When a small air cylinder runs at reduced stroke, a steel sleeve on its 5.98 mm rod would hammer on a brass boss; this part goes between them and takes 0.04 J with 85 N of air behind it, at a peak below 500 N. The sleeve's end face, 11.8 mm across, is the datum: it has a 9.2 mm recess, 3 mm deep, with a groove of 10.1 mm from 1.3 to 2.9 mm, and the boss strikes from the other side on a ring of 6.33 to 7.8 mm. The stopping point should shift by less than 0.1 mm between 6 and 10 bar, the part must stay in the sleeve without glue from -20 to 70 °C, and 4,000 a year are required.

Soft rubber would stop the rod gently but let the setting drift with pressure. I take a copolyester elastomer (TPC), 50 Shore D, and give it length: a 3.5 mm flange plus a 3 mm spigot that stands on the recess floor.

The boss lands on 16 mm², so 500 N is 31 MPa. From -20 to 70 °C the pad's stiffness has to stay above 340 N/mm, for the 0.1 mm of shift, and below 2,060 N/mm, for the 500 N. Hard polyurethane, 64 Shore D, would keep the peak to about 470 N in a warm room, but the blow is hardest at -20 °C: that polyurethane is then at least twice as stiff, gives only 0.18 mm and lets the peak reach 620 N or more. A softer polyurethane doesn't fit either, as its stiffness commonly changes eightfold or more over this range, and the two limits are only sixfold apart. The copolyester's changes about fourfold.

The load spreads over some 32 mm² of the pad's 6.5 mm of length, which makes 5 N/mm for each MPa of modulus. I reckon with 320 MPa at -20 °C and 90 MPa at 70 °C, so with 1,600 and 450 N/mm. In the cold the pad gives about 0.28 mm in the blow, where the peak is 2(0.04 J/0.28 mm + 85 N), about 455 N. In the heat the 34 N between 6 and 10 bar shift the stopping point by 34/450, about 0.08 mm. Both figures are estimates and need a test, the blow above all at -20 °C and the steady one at 70 °C. A hot blow presses the pad in by about 0.65 mm, so the test at 70 °C must also show what lasting set many blows leave.

A 9.9 mm bead snaps into the groove, 0.35 mm a side through the recess. The part is moulded, with 0.6 degrees of draft: the hole opens from 6.2 mm inside to 6.34 at the face, clear of the rod everywhere.

The model, in build123d:

```python
"""Stop pad. Copolyester elastomer (TPC), 50 Shore D. z = 0 lies on the sleeve's end; the spigot stands on the recess's floor, and its bead snaps into the groove."""

from math import radians, tan
from build123d import *

EDGE = 0.15
SLEEVE_RECESS_L = 3  # the pad stands on its floor, right behind the face that lands on the boss
SLEEVE_GROOVE_AT = 1.3
PAD_D = 11.6
PAD_T = 3.5
PAD_R = 0.4
PAD_BORE = 6.2
PAD_SPIGOT_L = SLEEVE_RECESS_L
PAD_SPIGOT_D = 9.1
PAD_BEAD_D = 9.9
PAD_BEAD_W = 0.3
DRAFT = 0.6


def turned(points):
    """The half section through points (radius, z)."""
    with BuildSketch(Plane.XZ) as section:
        with BuildLine():
            Polyline(*points, close=True)
        make_face()
    return section.sketch


slope = tan(radians(DRAFT))
rim, spigot, bead, bore = PAD_D / 2, PAD_SPIGOT_D / 2, PAD_BEAD_D / 2, PAD_BORE / 2
crest = SLEEVE_GROOVE_AT + (bead - spigot) / 2
section = turned([
    (bore + slope * (PAD_T + PAD_SPIGOT_L), -PAD_T), (rim - slope * PAD_T, -PAD_T), (rim, 0), (spigot, 0),
    (spigot, SLEEVE_GROOVE_AT), (bead, crest), (bead, crest + PAD_BEAD_W), (spigot - EDGE, PAD_SPIGOT_L), (bore, PAD_SPIGOT_L),
])
with BuildPart() as pad:
    revolve(section, Axis.Z)
    fillet(pad.edges().group_by(Axis.Z)[0].sort_by(SortBy.RADIUS)[-1], PAD_R)

result = pad.part
```
